This is the fixed axle of a hoverboard's hub motor. It carries the wheel, holds the stator against its torque and lets the leads out. z runs along it, outward from the wheel's inner face.

- Frame: a half-round saddle for 16 mm, from z = -54 to -9. A clamp plate 40 mm long lies across it, centred at z = -30. The plate's bosses end 6 mm above the axis, and it must press on the axle, not on them. It must also keep the wheel from sliding out.
- Bearings, with sliding inner rings: 17 × 35 × 10 at z = -3 to 7, and 15 × 32 × 9 at z = 40 to 49.
- Stator carrier: aluminium, 19 mm bore, pressed on, z = 25 to 39.
- Leads: four of 2.5 mm, from the clamped end to a hollow round the axle at z = 8 to 25. A thin glass-fibre sleeve, glued in, guards them from the edges where they come out.
- Room at the outer end: to z = 49.7.

Loads: 950 N at z = 23 from a rider on one foot, and 15 N m from the motor. 200,000 a year.

Every seat is round and on one line, so the axle is turned from C45 bar, and the bearing seats are ground.

A 22 mm collar from z = 7.2 to 25 is the thickest part, and the diameters fall from it both ways. The carrier and outer bearing go on from one end, the inner bearing from the other. The collar stops the carrier, and leaves the inner bearing 0.2 mm of float.

The carrier's seat is 0.04 mm over its bore, and plain, that would not be enough. Warming by 80 °C takes 0.016 mm of the press and tolerances up to 0.017 mm, which leaves a grip of about 7 N m against the motor's 15 N m. So the seat has a straight knurl of 1 mm pitch, 19.2 mm over its tips, from z = 26 to 32. Warm, its 60 teeth still bite about 0.08 mm into the aluminium, and at 15 N m they press on it with some 52 MPa, a third of its yield. The plain rest of the seat centres the carrier.

The flat lies 6.5 mm from the axis, so the plate stands 0.5 mm clear of its bosses. It is 40.3 mm long, and its two shoulders trap the plate and so keep the wheel.

An 8.5 mm bore takes the leads, which need about 6 mm as a bundle. It runs into a slot 8 mm wide, from z = 9 to 23.

Bending is worst at the flat's outer shoulder: 950 N × 33 mm = 31 N m on about 320 mm³, or 97 MPa before shocks, well below C45's yield.

The model, in FreeCAD:

```python
"""Axle."""

import math
import FreeCAD as App
import Part
from FreeCAD import Vector

WHEEL_X = 238  # the wheel's inner face, where the axle's z is 0; this and CLAMP_X are measured from the middle of the board
CLAMP_X = 208
CLAMP_SIZE = (40, 50)
BEARING_IN, BEARING_OUT = (17, 35, 10), (15, 32, 9)  # 6003 and 6002
BEARING_IN_Z, BEARING_OUT_Z, BEARING_FLOAT = -3, 40, 0.2  # the float keeps the cover's screws from preloading the bearings
AXLE_D, AXLE_BORE, AXLE_FLAT, AXLE_START, AXLE_BORE_END = 16, 8.5, 6.5, -53, 13
AXLE_COLLAR_D, CARRIER_BORE, CARRIER_Z = 22, 19, 25
LEAD_SLOT, LEAD_SLOT_FLOOR = (8, 9, 23), -2.5  # width, from, to
AXLE_FLAT_Z = [CLAMP_X - WHEEL_X + side * (CLAMP_SIZE[0] / 2 + 0.15) for side in (-1, 1)]  # the clamp plate lies between two shoulders, and so locates and keeps the wheel
PRESS = 0.04
BEARING_SLIDE = 0.01
KNURL_D, KNURL_TEETH, KNURL_DEPTH, KNURL_Z = 19.2, 60, 0.5, (26, 32)  # over the tips, at 1 mm pitch: it carries the motor's torque when the press is warm


def lean(height, draft):
    return abs(height) * math.tan(math.radians(draft))


def block(x0, x1, y0, y1, z0, z1):
    return Part.makeBox(abs(x1 - x0), abs(y1 - y0), abs(z1 - z0), Vector(min(x0, x1), min(y0, y1), min(z0, z1)))


def turned(profile):
    """The solid that a profile of (r, z) sweeps about Z."""
    points = [Vector(r, 0, z) for r, z in profile]
    face = Part.Face(Part.makePolygon(points + points[:1]))
    return face.revolve(Vector(0, 0, 0), Vector(0, 0, 1), 360)


def axle_profile():
    """Radius and z along the outside, from the clamped end."""
    shank, inner, collar, seat, outer = AXLE_D / 2 - 0.02, (BEARING_IN[0] - BEARING_SLIDE) / 2, AXLE_COLLAR_D / 2, (CARRIER_BORE + PRESS) / 2, (BEARING_OUT[0] - BEARING_SLIDE) / 2
    step, shoulder, end = BEARING_IN_Z - 1.5, BEARING_IN_Z + BEARING_IN[2] + BEARING_FLOAT, BEARING_OUT_Z + BEARING_OUT[2] - 0.3
    return [(shank - 0.6, AXLE_START), (shank, AXLE_START + 0.6), (shank, step - 1), (inner, step), (inner, shoulder), (collar, shoulder), (collar, CARRIER_Z), (seat, CARRIER_Z),
            (seat, BEARING_OUT_Z - 0.5), (seat - 0.5, BEARING_OUT_Z), (outer, BEARING_OUT_Z), (outer, end - 0.6), (outer - 0.6, end)]


def knurl_outline(z):
    """A star of 90 degree teeth, whose tips stand out of the carrier's seat."""
    corners = [(KNURL_D / 2 - k % 2 * KNURL_DEPTH, math.pi * k / KNURL_TEETH) for k in range(2 * KNURL_TEETH)]
    points = [Vector(r * math.cos(angle), r * math.sin(angle), z) for r, angle in corners]
    return Part.Face(Part.makePolygon(points + points[:1]))


def slot_outline(x, width, z0, z1):
    """An upright slot with round ends, on the plane at x."""
    r = width / 2
    a, b = Vector(x, -r, z0 + r), Vector(x, r, z0 + r)
    c, d = Vector(x, r, z1 - r), Vector(x, -r, z1 - r)
    return Part.Face(Part.Wire([
        Part.Arc(a, Vector(x, 0, z0), b).toShape(),
        Part.LineSegment(b, c).toShape(),
        Part.Arc(c, Vector(x, 0, z1), d).toShape(),
        Part.LineSegment(d, a).toShape(),
    ]))


profile, bore, (wide, z0, z1) = axle_profile(), AXLE_BORE / 2, LEAD_SLOT
axle = turned([*profile, (0, profile[-1][1]), (0, AXLE_BORE_END + lean(bore, 20)), (bore, AXLE_BORE_END), (bore, AXLE_START + 0.5), (bore + 0.5, AXLE_START)])
axle = axle.cut(block(AXLE_FLAT, 20, -20, 20, *AXLE_FLAT_Z))
# the motor's leads come out of the bore here
axle = axle.cut(slot_outline(LEAD_SLOT_FLOOR, wide, z0, z1).extrude(Vector(20, 0, 0)))
axle = axle.fuse(knurl_outline(KNURL_Z[0]).extrude(Vector(0, 0, KNURL_Z[1] - KNURL_Z[0])))

result = axle.removeSplitter()
Part.show(result)
```
